This gear steers the drive unit of a warehouse truck. It sits between the gearbox and the slewing ring that carries it. Heights are from the gearbox's top face.

- Gearbox: a 170 mm spigot, 6 mm high, and eight M8 threads on a 192 mm circle.
- Slewing ring: the outer race, 260 mm in diameter, turns with the gear. Its underside is at 25 mm, with eight M8 screws from above on a 238 mm circle. The fixed inner race begins at 31 mm, right over the gearbox's screws.
- Drive pinion: 20 teeth, module 2.5, 27 mm wide, 165 mm from the axis. An angle encoder's pinion of 17 teeth runs in the same teeth, 161.25 mm from the axis.
- Torque: 120 N m, 240 at peak.
- Steering must end at ±95° against a fixed bar 30 mm wide. The bar's top is 3 mm below the gear, and it reaches in to 113 mm from the axis. It stands on the -x side, midway between two of the gearbox's threads when the wheel is straight ahead.
- 150 a year.

The centre distance fixes the teeth: 2 × 165 / 2.5 − 20 = 112, a ratio of 5.6. At 240 N m the tooth force is 240 / 0.14 = 1,714 N. Over 27 mm of width that bends a tooth with about 56 MPa, little for heat-treated 42CrMo4. The blank is turned from a rolled ring, then hobbed, drilled and tapped.

One ring does three jobs. Its 170 mm bore centres it on the gearbox. A register 260 mm wide and 2 mm deep centres the outer race on top. Between them, a recess 212 mm wide and 10 mm deep sinks the gearbox's screws. Their heads end at 25 mm and pass 6 mm under the fixed race, while on the full face they would foul it.

The race's screws go into eight M8 threads in the ring. Two blind M10 threads in the underside, 125 mm from the axis, take screws whose heads meet the fixed bar at either end of the steering.

CAD program (build123d, mm):

```python
"""Ring gear."""

import math
from build123d import *

SIDES = (-1, 1)
CUT = Mode.SUBTRACT
UP = (Align.CENTER, Align.CENTER, Align.MIN)
PITCH = {3: 0.5, 4: 0.7, 5: 0.8, 6: 1, 8: 1.25, 10: 1.5, 16: 2}  # ISO metric coarse
CLEAR = {3: 3.4, 4: 4.5, 5: 5.5, 6: 6.6, 8: 9, 10: 11, 16: 17.5}  # ISO 273 medium


def sin(angle):
    return math.sin(math.radians(angle))


def cos(angle):
    return math.cos(math.radians(angle))


def tan(angle):
    return math.tan(math.radians(angle))


def ring(pcd, count, start=0):
    return [(pcd / 2 * cos(start + 360 * k / count), pcd / 2 * sin(start + 360 * k / count)) for k in range(count)]


LEAD_IN = 0.5
GEARBOX_SPIGOT = 170
GEARBOX_BOLTS = ring(192, 8, 22.5)
MODULE = 2.5
GEAR_TEETH = 112
BACKLASH = 0.12
GEAR_W = 27
GEAR_RECESS_D, GEAR_RECESS, REGISTER = 212, 10, 2
SLEW_D = 260
SLEW_OUTER_BOLTS = ring(238, 8)
STEER_LIMIT = 95
STEER_STOP_W = 30
STEER_LUG_R, STEER_LUG_D, STEER_LUG_THREAD = 125, 16, 14  # the lugs are the heads of two M10 screws
STEER_LUG_ANGLE = 180 - STEER_LIMIT - math.degrees(math.asin((STEER_STOP_W + STEER_LUG_D) / 2 / STEER_LUG_R))
STEER_LUGS = [(STEER_LUG_R * cos(STEER_LUG_ANGLE), side * STEER_LUG_R * sin(STEER_LUG_ANGLE)) for side in SIDES]
FLIP = Rot(180, 0, 0)


def boss(d, z0, z1, points=((0, 0),), at=Location(), mode=Mode.ADD):
    """Round bosses, or with mode=CUT holes, along the z of a place."""
    with Locations(*[at * Pos(x, y, z0) for x, y in points]):
        Cylinder(d / 2, z1 - z0, align=UP, mode=mode)


def holes(d, z0, z1, points=((0, 0),), at=Location()):
    boss(d, z0, z1, points, at, CUT)


def turned(profile, at=Location(), mode=Mode.ADD):
    """A profile of (radius, z), revolved about the z of a place."""
    frame = Plane(at)
    with BuildSketch(Plane(frame.origin, x_dir=frame.x_dir, z_dir=-frame.y_dir)) as section:
        Polygon(*profile, align=None)
    revolve(section.sketch, Axis(frame.origin, frame.z_dir), mode=mode)


def lead_in(d, places):
    """Chamfers the mouth of a fitted bore that goes down from each place."""
    for place in places:
        turned([(0, 0), (d / 2 + LEAD_IN, 0), (d / 2 - 1, -LEAD_IN - 1), (0, -LEAD_IN - 1)], place, CUT)


def pilot_depth(size, depth, pitch=None):
    return depth + 3 * (pitch or PITCH[size])


def blind_tap(size, depth, places, pitch=None):
    """Blind tapped holes, down from each place, with the tap drill's run-out and point."""
    core, deep = (size - (pitch or PITCH[size])) / 2, pilot_depth(size, depth, pitch)
    for place in places:
        turned([(0, 0), (size / 2, 0), (size / 2, -depth), (core, -depth), (core, -deep), (0, -deep - core / tan(59))], place, CUT)


def involute_wheel(teeth):
    """The outline of a spur wheel, 20 degrees, with a tooth on +x."""
    pitch = MODULE * teeth / 2
    base, tip, root = pitch * cos(20), pitch + MODULE, pitch - 1.25 * MODULE

    def flank(r):
        roll = math.acos(base / max(r, base))
        return math.degrees((math.pi * MODULE / 2 - BACKLASH) / (2 * pitch) + tan(20) - math.radians(20) - math.tan(roll) + roll)

    def at(r, angle):
        return (r * cos(angle), r * sin(angle))

    start = max(base, root)
    radii, step, edges = (start, (start + tip) / 2, tip), 360 / teeth, []
    for k in range(teeth):
        for side in SIDES:
            edges.append(Edge.make_three_point_arc(*[at(r, k * step + side * flank(r)) for r in radii]))
            if start > root:
                edges.append(Edge.make_line(*[at(r, k * step + side * flank(r)) for r in (root, start)]))
        edges.append(Edge.make_three_point_arc(*[at(tip, k * step + side * flank(tip)) for side in (-1, 0, 1)]))
        edges.append(Edge.make_three_point_arc(at(root, k * step + flank(root)), at(root, (k + 0.5) * step), at(root, (k + 1) * step - flank(root))))
    return Face(Wire(edges))


with BuildPart() as part:
    extrude(involute_wheel(GEAR_TEETH), GEAR_W, dir=(0, 0, 1))
    holes(GEARBOX_SPIGOT, 0, GEAR_W)
    holes(GEAR_RECESS_D, GEAR_W - GEAR_RECESS, GEAR_W)
    holes(SLEW_D, GEAR_W - REGISTER, GEAR_W)
    lead_in(SLEW_D, [Pos(0, 0, GEAR_W)])
    lead_in(GEARBOX_SPIGOT, [FLIP])
    holes(CLEAR[8], 0, GEAR_W, GEARBOX_BOLTS)
    holes(8, 0, GEAR_W, SLEW_OUTER_BOLTS)
    blind_tap(10, STEER_LUG_THREAD, [Pos(x, y) * FLIP for x, y in STEER_LUGS])

result = part.part
```
